Rear section of a servo motor, 8,000 a year; -15 to 100 °C, splashing water. z runs rearward from its front face, y up; "×4" means quarter turns.

- Housing, z = 0: 178 spigot, 6 long, with an O-ring 175 x 2; dowel 5 at (-40, 87); outline 191, flats 124, corners to radius 94.5.
- M10 tie screws (53, 84)×4, heads at z = 59, 21 kN.
- Brake: flange 130 on z = 55, M6 on 117 at 45°×4, 45 N m; body 100 across.
- Bearing 72 x 17 from z = 61.5, 480 N, clamped by a 100 mm plate, M5 on 85 at 0°×4.
- Resolver: flange 52 x 3 on z = 95.5; M3 clamps on 62 at 30°, 150°, 270°.
- Cover, z = 87.5: socket 178, O-ring 175 x 2, same dowel, M6 at (-53, 84)×4.
- Power connector: x = -35, y = 96.5, z = 23.5; foot 40 square, M4 at 32, opening 24.
- Earth screw M5 (0, 64), z = 63; sensor grommet 8 at (27.5, 66.5).
- Lead holders behind the wall on 117: M5 at 315°, M3 at 45°, 225°.

Brake, bearing and housing must share one axis, so the socket, brake seat and bearing bore all open to the front and are turned in one chucking.

Thick horns beside a 6 mm rear wall call for gravity die casting in A356. The resolver's bore is cast solid for a riser and drilled out. Eight ribs stiffen the wall round a 95 mm hub; the four diagonal ones reach further forward, carry the brake's bosses and centre its flange.

The hub's face lies 0.15 behind the bearing's front, so the clamping plate bears on the outer ring even if the bearing is 0.12 narrow. The resolver's flange drops into a 52.04 recess where it can be turned before clamping.

Tie screw heads sit in pockets open to the flat and the corner recess, which a die can form without slides. The horns are cored from the front; those for the tie screws are then drilled 11 mm. A raised pad gives the power connector a flat seat on the drafted side.

The model, in build123d:

```python
"""Rear shield; z = 0 is its front face.

Sizes that end in _AT, and the second number of POWER_PLACE, count from the motor's flange face, 142.5 further forward.
"""

import math
from functools import cache
from build123d import *

FLANGE_CORNER_D = 242
BODY = 191
FLAT = 124
RECESS_R = 94.5  # from the axis to the floor of a recess
HORN_ROUND, RECESS_ROUND = 4.5, 6
FRONT_L = 37.5
HOUSING_L = 105
REAR_L = 87.5
HOUSING_AT = FRONT_L
REAR_AT = HOUSING_AT + HOUSING_L
COVER_AT = REAR_AT + REAR_L
REAR_DRAFT = 0.6
CORE_DRAFT = 2
STOCK = 1.2  # on the machined faces of the die castings
BLEND = 2  # in their inside corners
LEAD_IN = 0.5
HORN = (53, 84)
HORN_PIN_D, TIE_PIN_D, PIN_REACH = 10.5, 9.5, 4  # the rear shield's horns are cored from the front, so many diameters deep
RISER_PAD, RISER_PAD_D = (-48.5, 82), 24  # on the rear shield's casting
QUARTERS = (0, 90, 180, 270)
TIE_HOLE, TIE_POCKET_R = 11, 9.4
TIE_HEAD_AT = 201.5
COVER_SCREW = (6, 35)
COVER_HEAD_AT = 255
DOWEL, DOWEL_PLACE = (5, 12), (-40, 87)  # clocks the joints to the housing and the cover
DOWEL_HOLE, DOWEL_DEPTH = 5.3, 7.5
SPIGOT_D, SPIGOT_L, SPIGOT_PLAY = 178, 6, 0.08
SPIGOT_RING = (175, 2)
SPIGOT_GROOVE_W, SPIGOT_LAND = 2.65, 1.5
SOCKET_DEPTH, SOCKET_MOUTH = 6.5, (0.75, 1.25)  # the mouth is wider than the free O-ring
ROOM_R = 87.8
RIB, RIB_DRAFT = 4.5, 2.5
REAR_BEARING = (35, 72, 17)
REAR_BEARING_AT = 204
REAR_WALL, REAR_HUB_D = 6, 95
RETAINER = (100, 63, 3.04)  # outside, inside, sheet
RETAINER_NIP = 0.15  # the outer ring stands proud of the hub, even at its least width of 16.88
RETAINER_SCREW = (5, 12)
RETAINER_CIRCLE = 85
REAR_RELIEF_L = 10
BOSS_D = 12
SENSOR_PLACE = (27.5, 66.5)
GROMMET_HOLE = 8
BRAKE_SEAT_AT = 197.5
BRAKE_FLANGE = (130, 5)
BRAKE_SCREW, BRAKE_CIRCLE = (6, 16), 117
BRAKE_BOSS_AT = BRAKE_SEAT_AT - 2
EARTH_SCREW, EARTH_PLACE, EARTH_AT = (5, 12), (0, 64), 205.5
TERMINAL_PALM = (8.5, 1.7)
LOCK_WASHER = (9.2, 5.1, 1.2)  # DIN 127 B
EARTH_GRIP = TERMINAL_PALM[1] + LOCK_WASHER[2]
RESOLVER_AT = 238
RESOLVER_FLANGE, RESOLVER_D = (52, 3), 48
RESOLVER_BOSS_D = 82
CLAMP, CLAMP_SCREW, CLAMP_CIRCLE = (13, 10, 3.04), (3, 8), 62
CLAMP_RIM_D, CLAMP_RELIEF = 70, 0.5  # each clamp bridges from the boss's rim to the resolver's flange; 0.3 N m on its screw
CLAMP_AT = RESOLVER_AT + RESOLVER_FLANGE[1]
LEAD_CLIP = (4, 12, 0.8)
LEAD_CLIP_ANGLE = 315
LEAD_CLIP_GRIP = 2 * LEAD_CLIP[2] + 0.2
SOCKET_LUG = (8, 3)
RESOLVER_PLUG_ANGLE = 225
SENSOR_PLUG_ANGLE = 45
TIGHT = 0.02
POWER_PLACE, POWER_PAD = (-35, 166), 96.5
POWER_FOOT, POWER_HOLES, POWER_SCREW, POWER_OPENING = (40, 4), 32, (4, 10), 24


def turned(point, degrees):
    c, s = math.cos(math.radians(degrees)), math.sin(math.radians(degrees))
    return (point[0] * c - point[1] * s, point[0] * s + point[1] * c)


def on_circle(diameter, count, start=0):
    return [turned((diameter / 2, 0), start + 360 * k / count) for k in range(count)]


def lean(length, degrees):
    return length * math.tan(math.radians(degrees))


def corners(pitch):
    return [turned((pitch / 2, pitch / 2), a) for a in QUARTERS]


TIE_PLACES = [turned(HORN, a) for a in QUARTERS]
COVER_PLACES = [turned((-HORN[0], HORN[1]), a) for a in QUARTERS]
RISER_PLACES = [turned(RISER_PAD, a) for a in QUARTERS]
BRAKE_PLACES = on_circle(BRAKE_CIRCLE, 4, 45)
LEAD_CLIP_PLACE = turned((BRAKE_CIRCLE / 2, 0), LEAD_CLIP_ANGLE)
PLUG_PLACES = [turned((BRAKE_CIRCLE / 2, 0), a) for a in (RESOLVER_PLUG_ANGLE, SENSOR_PLUG_ANGLE)]
RETAINER_PLACES = on_circle(RETAINER_CIRCLE, 4)
CLAMP_ANGLES = (30, 150, 270)
CLAMP_PLACES = [turned((CLAMP_CIRCLE / 2, 0), a) for a in CLAMP_ANGLES]
TAP_PITCH = {3: 0.5, 4: 0.7, 5: 0.8, 6: 1, 10: 1.5}
BASE = (Align.CENTER, Align.CENTER, Align.MIN)


def outline(points, plane=Plane.XY):
    """A polygon whose corners are rounded where a point has a third number."""
    with BuildSketch() as flat:
        Polygon(*[p[:2] for p in points], align=None)
        for x, y, radius in (p for p in points if len(p) == 3):
            fillet(flat.vertices().sort_by_distance((x, y, 0))[0], radius)
    face = flat.face()
    return plane * (face if face.normal_at().Z > 0 else -face)


def section(profile):
    return outline(profile, Plane.XZ)


def bore_section(profile):
    """The room between a profile and the axis."""
    return section([(0, profile[0][1]), *profile, (0, profile[-1][1])])


def body_points(inset=0):
    half, horn = BODY / 2 - inset, FLAT / 2 - inset
    floor = (RECESS_R - inset) * math.sqrt(2) - horn
    outer, inner = HORN_ROUND - inset, RECESS_ROUND + inset
    quarter = [(half, horn, outer), (floor, horn, inner), (horn, floor, inner), (horn, half, outer)]
    return [(*turned(p, a), p[2]) for a in QUARTERS for p in quarter]


def core_pin(d, length):
    """It stands on the parting face, and ends in a round."""
    with BuildPart() as pin:
        revolve(bore_section([(d / 2, -STOCK), (d / 2 - lean(length, 1.5), length, BLEND)]), Axis.Z)
    return pin.part


def screw_pocket(place, radius, z):
    """The pocket for a screw's head, open to the flat and to the recess; it looks toward the front."""
    sx, sy = (math.copysign(1, p) for p in place)
    x, y, reach = place[0] - sx * radius, place[1] - sy * radius, 3 * radius
    return -outline([(x, y, radius), (x + sx * reach, y), (x + sx * reach, y + sy * reach), (x, y + sy * reach)], Plane.XY.offset(z))


def rib(start, end, z, angle, width):
    """A section of a radial rib."""
    return outline([turned(p, angle) for p in [(start, -width / 2), (end, -width / 2), (end, width / 2), (start, width / 2)]], Plane.XY.offset(z))


def rib_pockets(inner, outer, depth):
    """The rounded pockets between eight radial ribs, from their crests at z = 0 to a wall."""
    with BuildPart() as pockets:
        with BuildSketch() as between:
            Circle(outer)
            Circle(inner, mode=Mode.SUBTRACT)
            with PolarLocations(0, 4, 0, 180):
                Rectangle(2 * BODY, RIB, mode=Mode.SUBTRACT)
            fillet(between.vertices(), 1.5 * BLEND)
        extrude(amount=depth, taper=RIB_DRAFT)
        fillet(pockets.edges().group_by(Axis.Z)[-1], 0.8 * BLEND)
    return pockets.part


def tap_depths(size, engaged):
    """How deep a blind hole is tapped and drilled for a screw that goes in so far."""
    return engaged + 1.6 * TAP_PITCH[size], engaged + 3.2 * TAP_PITCH[size]


def drilled(d, depth):
    """A blind hole down from z = 0, with the drill's point."""
    with BuildPart() as hole:
        revolve(section([(0, 1), (d / 2, 1), (d / 2, -depth), (0, -depth - 0.3 * d)]), Axis.Z)
    return hole.part


def reamed(d, depth):
    with BuildPart() as hole:
        add(drilled(round(d - 0.2, 1), depth + 0.6))
        with Locations((0, 0, -depth)):
            Cylinder(d / 2, depth + 1, align=BASE)
    return hole.part


def tapped(size, engaged):
    thread, depth = tap_depths(size, engaged)
    with BuildPart() as hole:
        add(drilled(size - TAP_PITCH[size], depth))
        with Locations((0, 0, -thread)):
            Cylinder(size / 2, thread + 1, align=BASE)
    return hole.part


def facing_rear(places, z):
    return [Location((x, y, z)) for x, y in places]


def facing_front(places, z):
    return [Location((x, y, z), (180, 0, 0)) for x, y in places]


def facing_up(x, y, z):
    return Location((x, y, z), (-90, 0, 0))


def socket_profile(z, way):
    """The counterbore that takes a spigot; way is 1 if it runs rearward from the face at z."""
    r, (wide, long) = SPIGOT_D / 2, SOCKET_MOUTH
    return [(r + 2 * wide, z - way * long), (r + wide, z), (r, z + way * long), (r, z + way * SOCKET_DEPTH)]


def spigot_profile(z, way, play=SPIGOT_PLAY):
    """A spigot with its O-ring groove, from its tip to the face at z; way is 1 if it points rearward."""
    r, groove = (SPIGOT_D - play) / 2, SPIGOT_RING[0] / 2
    steps = [(r - LEAD_IN, SPIGOT_L), (r, SPIGOT_L - LEAD_IN), (r, SPIGOT_LAND + SPIGOT_GROOVE_W), (groove, SPIGOT_LAND + SPIGOT_GROOVE_W), (groove, SPIGOT_LAND), (r, SPIGOT_LAND), (r, 0)]
    return [(radius, z + way * out) for radius, out in steps]


def circles_at(builder, z, within):
    """The whole circles that lie at z."""
    return [edge for edge in builder.edges().filter_by(GeomType.CIRCLE).filter_by_position(Axis.Z, z - 0.01, z + 0.01) if edge.is_closed and edge.radius < within]


def connector_pad(place, foot, top):
    """The pad under a connector, from the parting face to behind its foot."""
    x, half = place[0], foot[0] / 2 + 2
    return outline([(x - half, ROOM_R), (x + half, ROOM_R), (x + half, top), (x - half, top)], Plane.XY.offset(-STOCK))


REAR_HUB = REAR_BEARING_AT + RETAINER_NIP - REAR_AT
REAR_SEAT = REAR_BEARING_AT + REAR_BEARING[2] - REAR_AT
REAR_RELIEF = REAR_SEAT + REAR_RELIEF_L
REAR_FLOOR = REAR_L + STOCK - REAR_WALL
REAR_BOSS = BRAKE_BOSS_AT - REAR_AT
BRAKE_SEAT = BRAKE_SEAT_AT - REAR_AT
RESOLVER_SEAT, RESOLVER_TOP = RESOLVER_AT - REAR_AT, CLAMP_AT - REAR_AT
BRAKE_RECESS = [(BRAKE_FLANGE[0] / 2 + LEAD_IN, REAR_BOSS), (BRAKE_FLANGE[0] / 2 + 0.02, REAR_BOSS + LEAD_IN), (BRAKE_FLANGE[0] / 2 + 0.02, BRAKE_SEAT), (RETAINER[0] / 2 + 1, BRAKE_SEAT)]
REAR_BORE = [
    (RETAINER[0] / 2 + 1, REAR_HUB), (REAR_BEARING[1] / 2 + LEAD_IN, REAR_HUB), (REAR_BEARING[1] / 2, REAR_HUB + 2 * LEAD_IN), (REAR_BEARING[1] / 2, REAR_SEAT),
    (RETAINER[1] / 2, REAR_SEAT), (RETAINER[1] / 2, REAR_RELIEF), (RESOLVER_D / 2, REAR_RELIEF), (RESOLVER_D / 2, RESOLVER_SEAT),
]
CLAMP_LAND, CLAMP_ENGAGED = RESOLVER_TOP - CLAMP_RELIEF, CLAMP_SCREW[1] - CLAMP[2] - CLAMP_RELIEF
RESOLVER_BORE = [
    (CLAMP_RIM_D / 2 + CLAMP_RELIEF, RESOLVER_TOP), (CLAMP_RIM_D / 2, CLAMP_LAND), (RESOLVER_FLANGE[0] / 2 + LEAD_IN, CLAMP_LAND),
    (RESOLVER_FLANGE[0] / 2 + 0.02, CLAMP_LAND - LEAD_IN), (RESOLVER_FLANGE[0] / 2 + 0.02, RESOLVER_SEAT), (RESOLVER_D / 2, RESOLVER_SEAT),
]
POWER_SEAT = facing_up(POWER_PLACE[0], POWER_PAD, POWER_PLACE[1] - REAR_AT)
COVER_ENGAGED = COVER_SCREW[1] - (COVER_HEAD_AT - COVER_AT)


@cache
def rear_shield_casting():
    end, hub, crest = REAR_L + STOCK, REAR_HUB - STOCK, REAR_HUB + 3
    inner, wall = REAR_HUB_D / 2 + lean(crest - hub, CORE_DRAFT), ROOM_R - lean(crest, 1.5)
    with BuildPart() as room:  # the inside
        revolve(section([(0, -STOCK), (ROOM_R, -STOCK), (wall, crest), (inner, crest), (REAR_HUB_D / 2, hub), (0, hub)]), Axis.Z)
        for angle in QUARTERS:  # these carry and centre the brake
            loft([rib(BRAKE_CIRCLE / 2, ROOM_R, z, angle + 45, width) for z, width in ((REAR_BOSS, RIB - 1), (crest, RIB))], mode=Mode.SUBTRACT)
        with Locations((0, 0, crest)):
            add(rib_pockets(inner, wall, REAR_FLOOR - crest))
        for places, top in ((BRAKE_PLACES, BRAKE_SEAT - STOCK), ([EARTH_PLACE], EARTH_AT - REAR_AT)):
            with Locations(*facing_rear(places, top)):
                Cone(BOSS_D / 2, BOSS_D / 2 + lean(REAR_L - top, RIB_DRAFT), REAR_L - top, align=BASE, mode=Mode.SUBTRACT)
    with BuildPart() as casting:
        extrude(outline(body_points(), Plane.XY.offset(-STOCK)), end + STOCK, taper=REAR_DRAFT)
        extrude(connector_pad(POWER_PLACE, POWER_FOOT, POWER_PAD + 1.5 * STOCK), POWER_PLACE[1] - REAR_AT + POWER_FOOT[0] / 2 + 2 + STOCK, taper=REAR_DRAFT)
        spigot, tip = SPIGOT_D / 2, REAR_L + SPIGOT_L + STOCK
        revolve(section([(spigot - 5.5, REAR_L), (spigot + STOCK + 0.3, REAR_L), (spigot + STOCK, tip), (spigot - 5, tip)]), Axis.Z)
        revolve(bore_section([(RESOLVER_BOSS_D / 2 + 0.6, REAR_L), (RESOLVER_BOSS_D / 2, RESOLVER_TOP + STOCK)]), Axis.Z)
        fillet(circles_at(casting, end, spigot), BLEND)
        add(room.part, mode=Mode.SUBTRACT)
        seat, relief = (d / 2 - STOCK for d in (REAR_BEARING[1], RETAINER[1]))  # the resolver's bore is cast solid: the riser stands on it, and feeds the hub
        cored = [(seat, hub - 1), (seat - 0.8, REAR_SEAT - STOCK, BLEND), (relief, REAR_SEAT - STOCK), (relief - 0.6, REAR_RELIEF - STOCK, BLEND)]
        revolve(bore_section(cored), Axis.Z, mode=Mode.SUBTRACT)
        for place in TIE_PLACES:
            extrude(screw_pocket(place, TIE_POCKET_R, tip), tip - (TIE_HEAD_AT - REAR_AT), taper=1, mode=Mode.SUBTRACT)
        for places, d in ((TIE_PLACES, TIE_PIN_D), (COVER_PLACES, HORN_PIN_D)):
            with Locations(*places):
                add(core_pin(d, PIN_REACH * d), mode=Mode.SUBTRACT)
        with Locations(*facing_rear(RISER_PLACES, REAR_L)):  # the lathe takes these pads off
            Cone(RISER_PAD_D / 2, RISER_PAD_D / 2 - 0.3, tip - REAR_L, align=BASE)
    return casting.part


with BuildPart() as shield:
    add(rear_shield_casting())
    split(bisect_by=Plane.XY, keep=Keep.TOP)
    split(bisect_by=Plane.XY.offset(RESOLVER_TOP), keep=Keep.BOTTOM)
    split(bisect_by=Plane.XZ.offset(-POWER_PAD), keep=Keep.TOP)
    revolve(bore_section(socket_profile(0, 1)), Axis.Z, mode=Mode.SUBTRACT)
    inside, far, tip = SPIGOT_D / 2 - 8, FLANGE_CORNER_D / 2, REAR_L + SPIGOT_L
    revolve(section([(inside, tip), *spigot_profile(REAR_L, 1), (far, REAR_L), (far, tip + 2), (inside, tip + 2)]), Axis.Z, mode=Mode.SUBTRACT)
    revolve(bore_section(BRAKE_RECESS + REAR_BORE), Axis.Z, mode=Mode.SUBTRACT)
    revolve(bore_section(RESOLVER_BORE[:-1]), Axis.Z, mode=Mode.SUBTRACT)
    with Locations(*TIE_PLACES):
        Cylinder(TIE_HOLE / 2, REAR_L, align=BASE, mode=Mode.SUBTRACT)
    with Locations((*SENSOR_PLACE, REAR_L)):
        Cylinder(GROMMET_HOLE / 2, 2 * REAR_WALL + 2, mode=Mode.SUBTRACT)
    blind_holes = [
        (facing_front([DOWEL_PLACE], 0), drilled(DOWEL_HOLE, DOWEL_DEPTH)),
        (facing_front(BRAKE_PLACES, BRAKE_SEAT), tapped(BRAKE_SCREW[0], BRAKE_SCREW[1] - BRAKE_FLANGE[1])),
        (facing_front(RETAINER_PLACES, REAR_HUB), tapped(RETAINER_SCREW[0], RETAINER_SCREW[1] - RETAINER[2])),
        (facing_front([EARTH_PLACE], EARTH_AT - REAR_AT), tapped(EARTH_SCREW[0], EARTH_SCREW[1] - EARTH_GRIP)),
        (facing_rear([DOWEL_PLACE], REAR_L), reamed(DOWEL[0] - TIGHT, DOWEL_DEPTH)),
        (facing_rear(COVER_PLACES, REAR_L), tapped(COVER_SCREW[0], COVER_ENGAGED)),
        (facing_rear(CLAMP_PLACES, CLAMP_LAND), tapped(CLAMP_SCREW[0], CLAMP_ENGAGED)),
        (facing_rear([LEAD_CLIP_PLACE], REAR_L + STOCK), tapped(RETAINER_SCREW[0], RETAINER_SCREW[1] - LEAD_CLIP_GRIP)),
        (facing_rear(PLUG_PLACES, REAR_L + STOCK), tapped(CLAMP_SCREW[0], CLAMP_SCREW[1] - SOCKET_LUG[1])),
        ([POWER_SEAT * Pos(p) for p in corners(POWER_HOLES)], tapped(POWER_SCREW[0], POWER_SCREW[1] - POWER_FOOT[1])),
        ([POWER_SEAT], drilled(POWER_OPENING, POWER_OPENING)),
    ]
    for places, hole in blind_holes:
        with Locations(*places):
            add(hole, mode=Mode.SUBTRACT)

result = shield.part
```
